A suction hood for wood dust is split lengthwise into two halves, and this is the one without a mounting. Each machine has two hoods, so we need 20 of this half a year, and 20 of its partner. The joint is flat and is clamped with M4 screws. The assembled hood has a mouth 522 × 26 mm with rounded ends, which on one of the two hoods seals on a gasket 546 × 50 mm. Its round neck, 76 mm outside, ends 245 mm from the mouth and goes into a hose or rubber sleeve. The partner also needs three M6 threads in a face 34 mm from the joint: two 90 mm apart at 73 mm from the mouth, and one in the middle at 147 mm. Dust must not settle inside. There is no budget for expensive tooling.

A wide slot that narrows to a round neck is awkward in sheet, where it would be bent and welded piece by piece. Split along its middle, each half is an open shell that draws from sand without undercuts. At 40 halves a year a wooden pattern is enough.

I make one pattern for both halves. This one therefore also has the triangular boss, 34 mm high, that its partner needs for the M6 threads; here it stays undrilled. That is some wasted aluminium instead of a second pattern.

The walls are about 5 mm in A356, with 2 degrees of draft on flange and ends and about 8 on the boss. The inside runs smoothly from slot to a 66 mm bore.

A 5 mm flange follows both sloping sides. Eight 4.5 mm holes, drilled in a jig, spread the M4 screws along the joint from mouth to neck.

The model, in CadQuery:

```python
"""Plain hood half."""

import math
import cadquery as cq

SIDES = -1, 1
CLEAR = {3: 3.4, 4: 4.5, 5: 5.5, 6: 6.6, 8: 9, 10: 11}
HOOD_WALL = 5
HOOD_ROWS = [(0, 266, 18), (12, 266, 18), (186, 31, 29)]  # from the mouth: distance, half width, half thickness
HOOD_ROOM = [(-1, 261, 13), (9, 261, 13), (179, 31.6, 23.5)]
NECK_D, NECK_END, NECK_CONE = 76, 245, (135, 175, 24)  # the cone: from, to, first radius
HOOD_FLANGE, HOOD_FLANGE_T = [(264, 12), (273, 22), (36, 197)], 5
HOOD_SCREWS = [(s * (251 - 66 * k), 31 + 49 * k) for s in SIDES for k in range(4)]
BOSS_T, BOSS_RIM, BOSS_HOLES = 34, 11, [(-45, 73), (45, 73), (0, 147)]
HOOD_PAD = (97, 17, 80, 25)  # width, from, to, height
HOOD_DRAFT, HOOD_FILLET = 2, 2

HOOD_LEAN = math.tan(math.radians(HOOD_DRAFT))


def hood_fan(rows):
    wires = [
        cq.Workplane("XZ", origin=(0, y, 0)).slot2D(2 * half, 2 * thick).val()
        for y, half, thick in rows
    ]
    return cq.Workplane(obj=cq.Solid.makeLoft(wires, True))


def hood_neck(wall):
    start, end, first = NECK_CONE
    return (
        cq.Workplane("XY")
        .polyline([
            (0, start),
            (first - wall, start),
            (NECK_D / 2 - wall, end),
            (NECK_D / 2 - wall, NECK_END + wall),
            (0, NECK_END + wall),
        ])
        .close()
        .revolve(360, (0, 0, 0), (0, 1, 0))
    )


def hood_room():
    return hood_fan(HOOD_ROOM).union(hood_neck(HOOD_WALL))


def at_foot(tool, top):
    """Picks the edges where a raised tool meets the body, below the tool's top."""
    solid = tool.val()

    def picks(edge):
        if edge.BoundingBox().zmax > top - 0.1:
            return False
        middle = cq.Vertex.makeVertex(*edge.positionAt(0.5).toTuple())
        return middle.distance(solid) < 0.01

    return picks


def hood_outside():
    """One half, lying on its joint face, with the mouth on y = 0."""
    width, y0, y1, high = HOOD_PAD

    # the low pad between boss and mouth
    pad = (
        cq.Workplane("XY", origin=(0, (y0 + y1) / 2, HOOD_FLANGE_T))
        .placeSketch(cq.Sketch().rect(width, y1 - y0).vertices().fillet(8))
        .extrude(high - HOOD_FLANGE_T, taper=HOOD_DRAFT)
    )
    half = hood_fan(HOOD_ROWS).union(pad)
    half = half.edges().filter(at_foot(pad, high)).fillet(HOOD_FILLET)
    pad_top = cq.selectors.BoxSelector(
        (-width, y0 - 1, high - 0.1), (width, y1 + 1, high + 0.1), boundingbox=True
    )
    half = half.edges(pad_top).fillet(0.9)

    # the triangular boss
    outlines = [
        cq.Workplane("XY", origin=(0, 0, z))
        .polyline(BOSS_HOLES)
        .close()
        .offset2D(BOSS_RIM + 4 * HOOD_LEAN * (BOSS_T - z), "arc")
        .val()
        for z in (HOOD_FLANGE_T, BOSS_T)
    ]
    boss = cq.Workplane(obj=cq.Solid.makeLoft(outlines, True))
    half = half.union(boss)
    half = half.edges().filter(at_foot(boss, BOSS_T)).fillet(HOOD_FILLET)
    half = half.edges(">Z").fillet(HOOD_FILLET)

    half = half.union(hood_neck(0))
    half = half.intersect(cq.Workplane("XY").box(700, 700, 100, centered=(True, True, False)))

    flange = (
        cq.Workplane("XY")
        .polyline(HOOD_FLANGE + [(-x, y) for x, y in HOOD_FLANGE[::-1]])
        .close()
        .extrude(HOOD_FLANGE_T, taper=HOOD_DRAFT)
    )
    # the two long edges between the flange and the sides of the fan
    right, left = [
        cq.selectors.NearestToPointSelector((s * 151, 97, HOOD_FLANGE_T)) for s in SIDES
    ]
    half = half.union(flange).edges(right + left).fillet(HOOD_FILLET)

    # draft at the mouth and at the neck's end
    reach = 60
    lean = reach * HOOD_LEAN
    drafted = (
        cq.Workplane("YZ")
        .polyline([
            (-lean, -reach),
            (NECK_END + lean, -reach),
            (NECK_END - lean, reach),
            (lean, reach),
        ])
        .close()
        .extrude(350, both=True)
    )
    return half.intersect(drafted)


def make_plain_hood_half():
    screws = (
        cq.Workplane("XY")
        .pushPoints(HOOD_SCREWS)
        .circle(CLEAR[4] / 2)
        .extrude(HOOD_FLANGE_T + 1)
    )
    return hood_outside().cut(hood_room()).cut(screws)


result = make_plain_hood_half()
```
